This cross wall separates the battery of a driverless pallet truck from its drive bay, and carries equipment on both faces. Measure from the truck's centre, x = 0, and the floor, z = 0, in mm.

The chassis sides have their inner faces at x = ±398.65. Two legs, 127 wide, butt against the front at x = ±190, z 28 to 79. The deck's top is at z = 785. A plate at z 325 to 344 meets the rear face and brings up to 14.7 kN upwards from the drive wheel, at x = 0.

On the front, a 200 kg battery is steadied by two M8 bolts at x = -160 and 40, z = 645. On the rear hang a 30 kg hydraulic pack, with tapped M10 holes at x = 229 and 311, z = 640, and a controller plate with M6 screws at x = -370 and 95, z = 404 and 745.

Hose and cable bundles cross at (372, 640), (372, 685) and (374, 730), in grommets for 36 mm holes. We build 150 a year, for dry halls.

A wall with equipment on both faces wants to be flat and full width, so I use one laser-cut S235 plate, 797 x 740 x 7.94, welded between the sides and coated. It runs from z = 45, which overlaps the leg ends, up to the deck's top at 785.

Strength is easy. Carrying 14.7 kN from the middle to legs at 190 bends the plate in its own plane with 1.4 kN m, about 2 MPa over 740 of depth.

The threads decide the thickness: 7.94 gives the battery's M8 bolts one diameter of engagement, with no nuts to hold behind the wall. The controller plate's four M6 holes are tapped too.

The hydraulic pack has its own threads, so its two holes are 11 mm clearance, with the bolts put in from the battery side. They stand at z = 640, above the battery's top at 610, so a key reaches them with the battery in place, as it does the battery's own bolts.

The three 36 mm grommet holes stand in a column near the right edge. The screw holes are drilled in a jig.

CAD program (CadQuery, mm):

```python
"""Battery bulkhead."""

import cadquery as cq

T6 = 6.35
T8 = 7.94
CLEAR = {10: 11}  # clearance holes
SIDES = (-1, 1)
HALF = 405
INSIDE = HALF - T6
SILL_Z = 45
DECK_Z = 785
PACK_X = 270
PACK_PORT = (25, 640)
PACK_SCREWS = [(PACK_X + s * 41, 640) for s in SIDES]
BATTERY_SCREWS = [(s * 100 - 60, 645) for s in SIDES]
PANEL_X, PANEL_Z = (-385, 110), (395, 754)
PANEL_SCREWS = [(x, z) for x in (PANEL_X[0] + 15, PANEL_X[1] - 15) for z in (PANEL_Z[0] + 9, PANEL_Z[1] - 9)]
HOSE_WAY = (372, PACK_PORT[1])
POWER_WAY = (372, 685)
TRUNK_WAY = (374, 730)
LARGE_WAY = 36  # holes for grommets

result = (
    cq.Workplane("XZ")
    .moveTo(0, (SILL_Z + DECK_Z) / 2)
    .rect(2 * INSIDE, DECK_Z - SILL_Z)
    .extrude(T8)
    .pushPoints([HOSE_WAY, POWER_WAY, TRUNK_WAY])
    .circle(LARGE_WAY / 2)
    .cutBlind(T8)
    .pushPoints(PACK_SCREWS)
    .circle(CLEAR[10] / 2)
    .cutBlind(T8)
    .pushPoints(BATTERY_SCREWS)
    .circle(8 / 2)
    .cutBlind(T8)
    .pushPoints(PANEL_SCREWS)
    .circle(6 / 2)
    .cutBlind(T8)
)
```
